Safety scanners hang under a driverless truck's deck. Their plugs and screw heads come up through it and would be kicked or snagged. Design one cover for all three places; 450 a year.

Datum: the plug's axis and the deck's top. The plug stands 45 high, with two M6 cap screws 28 from the axis. A 6 mm lead leaves it upward, bends at a height of 81 and goes straight back into the truck's body.

The deck has M6 threads 61 left and right of the axis. At the narrowest place it is 160 wide and ends 60 in front of the axis. The mast's backrest swings to within 75 in front. At the two front places the truck's body stands 60 behind the axis. A corner buffer 83 high, its corners rounded by 9, begins 52 to the outer side there and lies from 32 to 56 behind the axis.

Expect boots, pallet corners and cleaning. A fitter must get it off without unplugging the lead.

One shape for three places makes 450 a year, enough for a simple two-part mould, so the cover is designed to leave it without slides.

It is a hood of 3 mm ABS, 98 square at the foot and 150 high, with 1 degree of draft. The front corners are rounded by 24 to shed knocks, and nine shallow ribs stiffen the front and sides. The side ribs leave the middle free for the screws' washers. With its ribs it reaches 51 forward, inside the 60 of deck. Its side ribs reach 51 out too, where the rearmost passes the buffer's rounded corner with 2 to spare, and its back stands 11 clear of the body. Only the foot reaches further, 70 to each side, and it ends 22 in front of the buffer.

A foot 140 long and 20 wide takes the two M6 screws. The lead leaves through a slot that is open at the bottom, so the cover lifts off over it. The slot is 22 wide at the foot and narrows to 12 at 89 up. That slope of just over 3 degrees lets the mould's core close against the cavity there without scraping.

CAD program (CadQuery, mm):

```python
"""Scanner cover. Stands on the deck over a scanner's screws and plug; the lead leaves by the slot in its back, toward +y."""

import cadquery as cq

SIDES = (-1, 1)  # right, left
DECK_Z = 205
DECK_T = 10
DECK_TOP = DECK_Z + DECK_T
SCANNER_LEAD_Z = 296
COVER_W = 98
COVER_H = 150
COVER_T = 3
COVER_PITCH = 122
COVER_DRAFT = 1
CLEAR = {3: 3.4, 4: 4.5, 5: 5.5, 6: 6.6, 8: 9, 10: 11, 12: 13.5, 16: 17.5, 20: 22}


def scanner_cover_form(inset=0):
    """Its outside as a solid, with foot and ribs; or, with an inset, its hollow."""
    x = COVER_W / 2
    width = COVER_W - 2 * inset
    outline = (
        cq.Sketch()
        .rect(width, width)
        .vertices("<Y")
        .fillet(24 - inset)
        .reset()
        .vertices(">Y")
        .fillet(10 - inset)
        .reset()
    )
    form = (
        cq.Workplane("XY")
        .placeSketch(outline)
        .extrude(COVER_H - inset, taper=COVER_DRAFT)
        .faces(">Z")
        .edges()
        .fillet(6 - inset)
    )
    if inset:
        return form

    foot_outline = cq.Sketch().rect(COVER_PITCH + 18, 20).vertices().fillet(6).reset()
    foot = cq.Workplane("XY").placeSketch(foot_outline).extrude(COVER_T, taper=COVER_DRAFT)
    front_ribs = (
        cq.Workplane("XY")
        .pushPoints([(at, 1 - x) for at in (-16, 0, 16)])
        .rect(4, 6)
        .extrude(COVER_H - 20, taper=COVER_DRAFT / 2)
    )
    side_ribs = (
        cq.Workplane("XY")
        .pushPoints([(s * (x - 1), at) for s in SIDES for at in (-18, 18, 34)])
        .rect(6, 4)
        .extrude(COVER_H - 20, taper=COVER_DRAFT / 2)
    )
    # the inner corners, where foot and ribs meet the walls
    reach = x + 0.1
    walls = cq.selectors.BoxSelector(
        (-reach, -reach, -1), (reach, reach, COVER_H - 19), boundingbox=True
    )
    return (
        form.union(foot)
        .union(front_ribs)
        .union(side_ribs)
        .edges(walls)
        .filter(lambda edge: edge.Center().z > 0.5)
        .fillet(COVER_T / 3)
    )


def lead_slot():
    """The slot in a scanner cover's back. Its edges lean by over 3 degrees, for the mould's shut-off."""
    top = SCANNER_LEAD_Z - DECK_TOP + 8
    outline = (
        cq.Sketch()
        .polygon([(11, -1), (6, top), (-6, top), (-11, -1), (11, -1)])
        .vertices(">Y")
        .fillet(5)
        .reset()
    )
    return cq.Workplane("XZ").placeSketch(outline).extrude(-COVER_W)


screw_holes = (
    cq.Workplane("XY")
    .pushPoints([(k * COVER_PITCH / 2, 0) for k in SIDES])
    .circle(CLEAR[6] / 2)
    .extrude(COVER_H)
)

result = (
    scanner_cover_form()
    .cut(scanner_cover_form(COVER_T))
    .cut(lead_slot())
    .cut(screw_holes)
)
```
